Rear half of a hand-tilted camera housing on a toy quadcopter. It closes the housing behind the camera module and limits the tilt. Datum: the tilt axis is x; y points backward, z up, with the camera level.

1. The front half ends at y = 0. It is a barrel of 7 mm radius, 12 mm wide, with half axles 4 mm across and bored 1.8 mm, reaching x ±8.3. The two halves are glued at the seam. The axles lie in slots that are open at the top, so the housing can lift 0.3 mm before its barrel meets the plate above.
2. The module's back face lies at y 1.2. It must be kept pressed forward.
3. A fixed plate above, z 7.3 to 8.45, has a window 3.8 mm wide from y -4.05 to 3.82. Use it to end the travel at level and at 45° down. Over the window hangs a circuit board, its lower edge at z 9.4, from y -1.0 to -0.2.
4. A finger may push on the lens face, 7.6 mm from the axis, with 5 N at either end.
5. Quantity: 100,000 a year.

The travel stop costs nothing extra if it is moulded on, so a fin stands on top of the barrel and moves in the plate's window. It is 3 mm wide and 1.2 mm thick, and its tip is at z 8.3, just inside the plate's thickness. Level, its back face meets the window's rear edge. At 45° its tip meets the front edge.

In between, a square rear top corner would swing up to z 9.13, 0.27 mm under the circuit board. The housing can lift 0.3 mm, so such a corner could rub on the board. The fin therefore has a 0.5 mm bevel there: it rises to z 8.93 and clears the board by 0.17 mm even when lifted, and both stops still work. Level, the back face still meets the window's edge from z 7.3 to 7.8.

At 45° the tip meets the edge 7.7 mm above the axis, so a 5 N push on the lens face puts 5 × 7.6 / 7.7 = 4.9 N on it. At 1.2 mm above the fin's root that makes at most 4.9 × 1.2 / 0.72 mm³ = 8 MPa, well within ABS.

Two ribs reach forward to y 1.9, and a soft foam pad of 7 x 4 x 1 mm, stuck to the module's back, fills the 0.7 mm between. Ribs that reached to y 1.17 and pressed the module themselves, by 0.03 mm at nominal sizes, would not surely keep it pressed: mouldings and module together can easily vary by 0.1 mm either way. One housing would then leave 0.07 mm of play, and another would force 0.13 mm onto stiff ribs, which strain the module or hold the seam open. The pad is squeezed to between 0.6 and 0.8 mm, so it presses the module forward at either limit.

Barrel and half axles continue the front half's shape, with a 1.15 mm wall. The piece draws backward off the seam, and the mould's parting line steps back to the fin.

CAD program (build123d, mm):

```python
"""Camera back."""

import functools
import math
from build123d import *

RIB = 1.1
BARREL_R = 7
BARREL_W = 12
LENS_FACE = 7.6
BEZEL_H = 10.4
CAMERA_WALL = 1.15
AXLE_D = 4
AXLE_BORE = 1.8
AXLE_L = 8.3
FIN_W, FIN_Y, FIN_Z = 3, (2.6, 3.8), 8.3
FIN_BEVEL = 0.5  # keeps the fin's rear top corner off the circuit board
SENSOR_Y = (-3.6, 1.2)
SENSOR_RIB_X = 2.3
PAD_SQUEEZED = 0.7  # foam pad, 1 mm thick when free, between the module and the ribs


def flipped(corners):
    """The same outline on the other side of the centre line."""
    return [(-c[0], *c[1:]) for c in reversed(corners)]


def both(half):
    return half + [c for c in flipped(half) if c[0]]


def oblong(x0, x1, y0, y1, r=0):
    return [(x0, y0, r), (x1, y0, r), (x1, y1, r), (x0, y1, r)]


def sides(corners, inset=0.0, z=0.0):
    """The edges of an outline through corners (x, y, radius), its sides moved inward by inset: one number, or one for each side."""
    points, n = [Vector(c[0], c[1], z) for c in corners], len(corners)
    hand = math.copysign(1, sum(points[k - 1].cross(points[k]).Z for k in range(n)))
    insets = inset if isinstance(inset, list) else [inset] * n
    ways = [(points[(k + 1) % n] - points[k]).normalized() for k in range(n)]
    stops = []
    for k, corner in enumerate(corners):
        come, go = ways[k - 1], ways[k]
        sine = come.cross(go).Z
        at = points[k] + (go * insets[k - 1] - come * insets[k]) * (hand / sine)
        if len(corner) > 2 and corner[2]:
            r = max(corner[2] - insets[k] * math.copysign(1, sine * hand), 0.2)
            half = math.radians(come.get_angle(go)) / 2
            reach = r * math.tan(half)
            stops.append([at - come * reach, at + (go - come).normalized() * (r / math.cos(half) - r), at + go * reach])
        else:
            stops.append([at])
    edges = []
    for k, stop in enumerate(stops):
        edges += [Edge.make_three_point_arc(*stop)] if len(stop) > 1 else []
        edges.append(Edge.make_line(stop[-1], stops[(k + 1) % n][0]))
    return edges


def outline(corners, inset=0.0, z=0.0):
    return Wire(sides(corners, inset, z))


def ruled(*sections):
    """A straight loft through sections of like edges, whose flat faces stay planes."""
    faces = [Face(Wire(sections[0])), Face(Wire(sections[-1]))]
    for lower, upper in zip(sections, sections[1:]):
        for a, b in zip(lower, upper):
            quad = [a @ 0, a @ 1, b @ 1, b @ 0]
            flat = a.geom_type == GeomType.LINE and abs((a % 0).cross((quad[3] - quad[0]).normalized()).dot(b % 0)) < 1e-9
            faces.append(Face(Wire.make_polygon(quad)) if flat else Face.make_surface_from_curves(a, b))
    return Solid(Shell(faces)).fix()


def lofted(corners, *levels):
    """An outline carried through levels (z, inset)."""
    return ruled(*(sides(corners, inset, z) for z, inset in levels))


def slab(corners, z0, z1, inset=0.0):
    return Solid.extrude(Face(outline(corners, inset, z0)), (0, 0, z1 - z0))


def rod(at, z0, z1, d):
    return Solid.make_cylinder(d / 2, abs(z1 - z0), Plane((*at, min(z0, z1))))


def from_front(corners, y0, y1, inset0=0.0, inset1=0.0):
    """An outline in x and z, carried from y0 to y1."""
    return Plane.XZ * lofted(corners, (-y0, inset0), (-y1, inset1))


def along_x(shape):
    return Plane.YZ * shape


def camera_body(inset=0.0):
    """Barrel and bezel; both narrow away from the seam at y = 0."""
    half = BARREL_W / 2 - inset
    with BuildPart() as shape:
        add(along_x(rod((0, 0), -BARREL_W, BARREL_W, 2 * (BARREL_R - inset))))
        add(from_front(oblong(-half + 0.4, half - 0.4, inset - BEZEL_H / 2, BEZEL_H / 2 - inset, 2.5 - inset), -1, inset - LENS_FACE + 0.3, 0, 0.1))
        add(slab(both([(half - 0.15, -12), (half, 0), (half - 0.15, 12)]), -12, 12), mode=Mode.INTERSECT)
    return shape.part


@functools.cache
def camera_housing():
    with BuildPart() as shape:
        add(camera_body())
        add(along_x(rod((0, 0), -AXLE_L, AXLE_L, AXLE_D)))  # hollow stub axles
        add([camera_body(CAMERA_WALL), along_x(rod((0, 0), -AXLE_L, AXLE_L, AXLE_BORE))], mode=Mode.SUBTRACT)
    return shape.part


with BuildPart() as piece:
    add(camera_housing())
    split(bisect_by=Plane.XZ, keep=Keep.BOTTOM)
    # fin that ends the tilt, and two ribs that back the camera module's foam pad
    with BuildSketch(Plane.YZ):
        front, back = FIN_Y
        Polygon((0, BARREL_R - 0.5), (back, BARREL_R - 1.6), (back, FIN_Z - FIN_BEVEL), (back - FIN_BEVEL, FIN_Z), (front, FIN_Z), (front, BARREL_R + 0.1), (0, BARREL_R + 0.1), align=None)
    extrude(amount=FIN_W / 2, both=True)
    for x in (SENSOR_RIB_X, -SENSOR_RIB_X):
        add(from_front(oblong(x - RIB / 2, x + RIB / 2, -2, 2), SENSOR_Y[1] + PAD_SQUEEZED, BARREL_R - 0.6, 0, -0.07))

result = piece.part
```
